The tilting body is the moving head of a robot's wrist. It carries the tool shaft and turns about a crosswise axis. Distances run leftward from its right end; the tool shaft crosses at 62 mm.

- Right end: a crown wheel with an 89.96 mm spigot, 4 mm long, and eight M6 on 102 mm, 12° to either side of each quarter.
- Two lip seals, 140 mm bore, at 23 to 35 mm and 89 to 101 mm. The housing between them is 165 mm wide.
- Left end, at 128 mm: a bearing cup 68 mm across and 19 mm deep; a 59 mm bevel gear goes in ahead of it.
- Tool shaft: 47 mm needle bearings front and rear, a lip seal 47 mm across ahead of them, a 48 mm end cap behind, and thrust bearings that bear 39 mm behind and 42 mm ahead of the tilt axis.
- Between these faces turns an 84.3 mm bevel gear, which must go in from the right.
- On top: crossed notches for a 6 mm gauge plate, which sets the tilt axis (5) and the tool shaft (6) to zero.
- Peak 420 N m; oil inside, coolant outside. 1,000 a year.

Bearings press on this piece from two directions and seals run on it, so I choose ductile iron: stiff, wear-resistant, and close to the steel bearings in thermal growth. It is sand-cast over a core and turned from both ends.

The outside steps from 118 mm to a 140 mm seal track, 162 mm in the middle, and 140 mm again, so each seal slides over a smaller end first. The left end tapers to 84 mm round the bearing cup.

The bevel gear needs a pocket open to the right. I mill it 81 × 86 mm and 96 mm deep, and its two end walls are the thrust faces. Its corners leave only 3 mm to the 118 mm rim. The M6 threads therefore sit in pairs near the quarters, where the metal is thicker.

One 47 mm bore from the front takes both needle bearings, which keeps them in line. The end cap's 48 mm seat is cut from the rear.

The part in CadQuery (millimetres):

```python
"""Tilting body; z runs leftward from its right end, x forward and y down."""

from math import cos, radians, sin, tan

import cadquery as cq

EDGE = 0.5  # lead-in on seats and shaft ends
STOCK = 3  # on cast faces that are machined
PRESS = 0.03


def ring(d, count, first=0):
    angles = [radians(first + 360 * k / count) for k in range(count)]
    return [(d / 2 * cos(a), d / 2 * sin(a)) for a in angles]


NEEDLE = (40, 47, 20)
END_CAP = (48, 7)
SYNC = 6  # each axis stands at zero when a gauge plate this thick enters the sync notches on both sides of it
TILT_START = -62
WHEEL_5_BOLTS = ring(102, 4, -12) + ring(102, 4, 12)
TILT_BODY = [
    (118 - 2 * EDGE, 0), (118, EDGE), (118, 23),
    (140 - 2 * EDGE, 23), (140, 23 + EDGE), (140, 35.5),
    (162 - 2 * EDGE, 35.5), (162, 35.5 + EDGE), (162, 88.5 - EDGE), (162 - 2 * EDGE, 88.5),
    (140, 88.5), (140, 101 - EDGE), (140 - 2 * EDGE, 101),
    (100, 101), (84, 109), (84, 128 - EDGE), (84 - 2 * EDGE, 128),
]
TILT_ROOM = [(76, -40), (80, 0), (80, 14), (104, 26), (104, 84), (55, 106), (53, 160)]
TILT_PILOT = 90
TILT_SEAT = 68 - PRESS
TILT_THROAT = 61
THRUST_FACES = (-39, 42)
TILT_POCKET_DEPTH = 96


def spun(points, plane="XZ"):
    """A body of revolution through points (diameter, level)."""
    section = [(0, points[0][1])] + [(d / 2, level) for d, level in points]
    if points[-1][0] > 0:
        section.append((0, points[-1][1]))
    return cq.Workplane(plane).polyline(section).close().revolve(360, (0, 0, 0), (0, 1, 0))


# The revolved blank
body = spun(TILT_BODY)

# Room inside, between the thrust faces
room_start, room_end = THRUST_FACES[0] + STOCK, THRUST_FACES[1] - STOCK
tilt_room = spun(TILT_ROOM).intersect(
    cq.Workplane("YZ").workplane(offset=room_start).rect(500, 500).extrude(room_end - room_start)
)
tilt_pocket = (
    cq.Workplane("XY", origin=(sum(THRUST_FACES) / 2, 0, -1))
    .rect(THRUST_FACES[1] - THRUST_FACES[0], 86)
    .extrude(TILT_POCKET_DEPTH + 1)
    .edges("|Z")
    .fillet(10.5)
)
body = body.cut(tilt_room).cut(tilt_pocket)

# Pilot at the right end, seat and throat at the left end
pilot = spun([(TILT_PILOT + 2 * EDGE, -0.5), (TILT_PILOT + 2 * EDGE, 0), (TILT_PILOT, EDGE), (TILT_PILOT, 5)])
seat = spun([
    (TILT_SEAT + 2 * EDGE, 128.5), (TILT_SEAT + 2 * EDGE, 128), (TILT_SEAT, 128 - EDGE), (TILT_SEAT, 109),
    (TILT_THROAT + 2 * EDGE, 109), (TILT_THROAT, 109 - EDGE), (TILT_THROAT, 102),
])
body = body.cut(pilot).cut(seat)

# M6 taps with their drill points
tap = spun([(6, -1), (6, 12), (5, 12), (5, 14), (0, 14 + 2.5 * tan(radians(20)))])
for x, y in WHEEL_5_BOLTS:
    body = body.cut(tap.translate((x, y, 0)))

# Tool bore, entered from the front and the rear
tool_bore = spun(
    [(50, 82), (50, 77), (NEEDLE[1] + 2 * EDGE, 77), (NEEDLE[1], 77 - EDGE), (NEEDLE[1], -62)], "YX"
).translate((0, 0, -TILT_START))
tool_bore_rear = spun(
    [(50, -82), (50, -77), (END_CAP[0] + 2 * EDGE, -77), (END_CAP[0], -77 + EDGE), (END_CAP[0], -61)], "YX"
).translate((0, 0, -TILT_START))
body = body.cut(tool_bore).cut(tool_bore_rear)

# Sync notches: a cross, for axes 5 and 6
for length, turn in ((40, 90), (54, 0)):
    notch = (
        cq.Workplane("XZ", origin=(0, -(81 - 3), -TILT_START))
        .slot2D(length + SYNC, SYNC, turn)
        .extrude(3 + 1)
    )
    body = body.cut(notch)

result = body
```
